Four of these hold up the deck of a robot's floor stand.

- Each stands upright, centred 361 mm from the stand's centre in both directions.
- It fills the height between a foot plate, whose top is 19.05 mm above the floor, and the deck's underside at 576 mm. It is welded to both. Four rails from the neighbouring legs and two gussets from the foot plate are welded to its sides.
- The robot weighs 950 kg, carries 100 kg, and tips the stand with up to 25 kN m in any direction.
- When it starts to swing, it twists the stand with 7.4 kN m. Bending of the legs may then move the gripper, 2.45 m out, by no more than 0.2 mm.
- 600 a year, for dusty indoor halls.

Strength hardly matters here. Tipping over a diagonal puts 25 / 1.02 = 24.5 kN on one leg, plus 2.6 kN of weight. That is under 8 MPa in the tube I end up with.

Stiffness decides. The twist pushes each leg sideways with 7,400 / (4 × 0.51) = 3.6 kN. With both ends held, a 152.4 mm square tube with a 6.35 mm wall bends 0.02 mm, or 0.09 mm at the gripper. A 100 × 5 tube would give 0.42 mm and fail.

Square tube is equally stiff both ways, and its flat sides can be welded to without shaping. The leg is a plain length, sawn square at 557 mm, with no holes. Mild steel S235 welds without preheating, and the leg is painted with the finished stand.

The model, in CadQuery:

```python
"""Pedestal leg, upright along Z, with the origin at the middle of its length and section."""

import cadquery as cq

PEDESTAL_HIGH = 600
PLATE = 19.05
LEG = (152.4, 152.4, 6.35, 12.7)
TOP_FACED = 24  # after welding, the deck is milled to this thickness where the robot stands on it
TOP_UNDER = PEDESTAL_HIGH - TOP_FACED
LEG_LONG = TOP_UNDER - PLATE

w, h, wall, r = LEG
bore = cq.Workplane("XY").box(w - 2 * wall, h - 2 * wall, LEG_LONG).edges("|Z").fillet(r - wall)
result = cq.Workplane("XY").box(w, h, LEG_LONG).edges("|Z").fillet(r).cut(bore)
```
